- Closes the inspection window of a robot's wrist, and comes off when a fitter wants to see the gears.
- Window: a 36 mm bore in a round face 58 mm across. It opens into the gear room 12 mm behind the face.
- Four M4 threads, 8 mm deep, on a 47 mm circle round it.
- Grease behind at next to no pressure, oil mist in front.
- Room: the face is 45 mm from the wrist's bend axis, and the tool's housing swings past at a radius of 69 mm.
- No load but its own sealing.
- 120 pieces a year.

Keeping grease in is the whole task, so the cap is a round plug with an O-ring. It is turned from 6061-T6 bar, counterbored on the mill and painted, with the spigot and its groove masked: the spigot has only 0.05 mm of play all round, and a coat of paint would fill it.

The spigot is 35.9 mm across and 10 mm long. It carries a groove for a 2 mm O-ring, which seals against the bore. The seal therefore doesn't depend on how hard the screws are pulled.

The flange matches the 58 mm face and is 6 mm thick. Four counterbores, 7.5 mm wide and 4 mm deep, sink the M4 heads flush and leave 2 mm under them.

The cap's outer edge lies √(51² + 29²) = 59 mm from the bend axis, so the swinging housing clears it by 10 mm.

The model, in CadQuery:

```python
"""Window cap."""

import cadquery as cq

CLEAR = {3: 3.4, 4: 4.5, 5: 5.5, 6: 6.6, 8: 9, 10: 11, 12: 13.5, 16: 17.5, 20: 22}
LEAD_IN = 0.5

TIP_BORE = 36

spigot_d = TIP_BORE - 0.1
cord = 2
groove_depth = 0.8 * cord
groove_width = 1.25 * cord
groove_z = -5.5

groove = (
    cq.Workplane("XY", origin=(0, 0, groove_z - groove_width / 2))
    .circle(spigot_d / 2 + 1)
    .circle(spigot_d / 2 - groove_depth)
    .extrude(groove_width)
)

# The spigot's outside corners are chamfered, but not where it meets the flange
spigot = (
    cq.Workplane("XY", origin=(0, 0, -10))
    .circle(spigot_d / 2)
    .extrude(10)
    .cut(groove)
    .edges("%CIRCLE")
    .filter(lambda e: e.radius() > spigot_d / 2 - 0.1 and e.Center().z < -1)
    .chamfer(LEAD_IN)
)

flange = cq.Workplane("XY").circle(58 / 2).extrude(6).edges("%CIRCLE").chamfer(LEAD_IN)

# screw holes
result = (
    flange.union(spigot)
    .faces(">Z")
    .workplane(origin=(0, 0, 6))
    .polarArray(47 / 2, 45, 360, 4)
    .cboreHole(CLEAR[4], 7.5, 4)
)
```
